Design the fixed part of a valve's locking handle, which carries 13 N m from the lever's locking nose into the valve's body. Lengths run outward from a flat on the body, along the stem: the body there is a pair of flanges 20 mm thick together, with 9 mm free beside them below the flat; inside turns a 23.9 mm hub reaching 35 mm, fitted with its lever beforehand, a 9.9 mm rod crossing at 25.5 mm that swings 90°, clockwise seen from the outer end, from square to the flanges' faces at 0° to in line with them, and must be stopped at both ends. Opposite the rod's grip, a sprung 6 mm nose reaches 15 mm from the stem's axis, pulls back by 4 mm, and must lock at 0, 45 and 90°, while an M5 set screw must go into the hub at 7 mm, from the nose's side, with the lever at 0°; it gets wet, and 6,000 are needed yearly.

A ring round the hub can hold the lock, the stops and the grip on the body, so this is one piece of 304 tube, 32 mm outside and 24 mm inside, turned, milled and drilled.

Two 4 mm legs, 20.3 mm apart, straddle the flanges and take the torque without any screws. The notch is open at the outer end, so the sleeve slides over the hub with the rod already in it. Its floor lies 0.3 mm from the rod, which then keeps the sleeve on the body. Its two sides, 5 mm from the stem's axis, are the stops.

Three 6.5 mm holes lie opposite the rod's three positions, with 2.8 mm of metal between them at the bore. The nose bears there with 13 / 0.012 = 1,080 N, about 70 MPa over 6 × 2.5 mm. A 6 mm hole at 7 mm lets the set screw and its key through.

CAD program (CadQuery, mm):

```python
"""Sleeve."""

import cadquery as cq

FLANGE_T = 10
EDGE = 0.4
SLEEVE_D, SLEEVE_BORE, SLEEVE_LENGTH, SLEEVE_CHAMFER, LEG_LENGTH, LEG_PLAY = 32, 24, 34.5, 0.8, 4, 0.3
ROD_AT, NOTCH_PLAY, SWING = 25.5, 0.3, 90
LOCK_HOLE = 6.5
LOCKS = (0, SWING / 2, SWING)  # three positions: open, throttled, shut
KEY_HOLE = 6
SET_SCREW_AT = 7
GUIDE_BORE = 10
ROD_D = GUIDE_BORE - 0.1
NOTCH_X, NOTCH_SIDE = ROD_AT - ROD_D / 2 - NOTCH_PLAY, GUIDE_BORE / 2

sleeve = (
    cq.Workplane("YZ", origin=(-LEG_LENGTH, 0, 0))
    .circle(SLEEVE_D / 2)
    .circle(SLEEVE_BORE / 2)
    .extrude(LEG_LENGTH + SLEEVE_LENGTH)
    .edges(cq.selectors.RadiusNthSelector(0))
    .chamfer(EDGE)
    .edges(cq.selectors.RadiusNthSelector(-1))
    .chamfer(SLEEVE_CHAMFER)
)

# Gap between the legs, which straddle both flanges
gap = cq.Workplane("XY", origin=(-LEG_LENGTH, 0, 0)).box(
    LEG_LENGTH, SLEEVE_D, 2 * FLANGE_T + LEG_PLAY, centered=(False, True, True)
)
sleeve = sleeve.cut(gap)

# Notch for the rod: its two sides are the stops
notch = cq.Workplane("XY", origin=(NOTCH_X, -NOTCH_SIDE, -NOTCH_SIDE)).box(
    SLEEVE_LENGTH, SLEEVE_D, SLEEVE_D, centered=False
)
sleeve = sleeve.cut(notch)

# Locking holes, each opposite the lever, and the hole for the set screw's key
lock_hole = cq.Workplane("XY", origin=(ROD_AT, 0, 0)).circle(LOCK_HOLE / 2).extrude(-SLEEVE_D)
for angle in LOCKS:
    sleeve = sleeve.cut(lock_hole.rotate((0, 0, 0), (1, 0, 0), -angle))
key_hole = cq.Workplane("XY", origin=(SET_SCREW_AT, 0, 0)).circle(KEY_HOLE / 2).extrude(-SLEEVE_D)
sleeve = sleeve.cut(key_hole)

result = sleeve
```
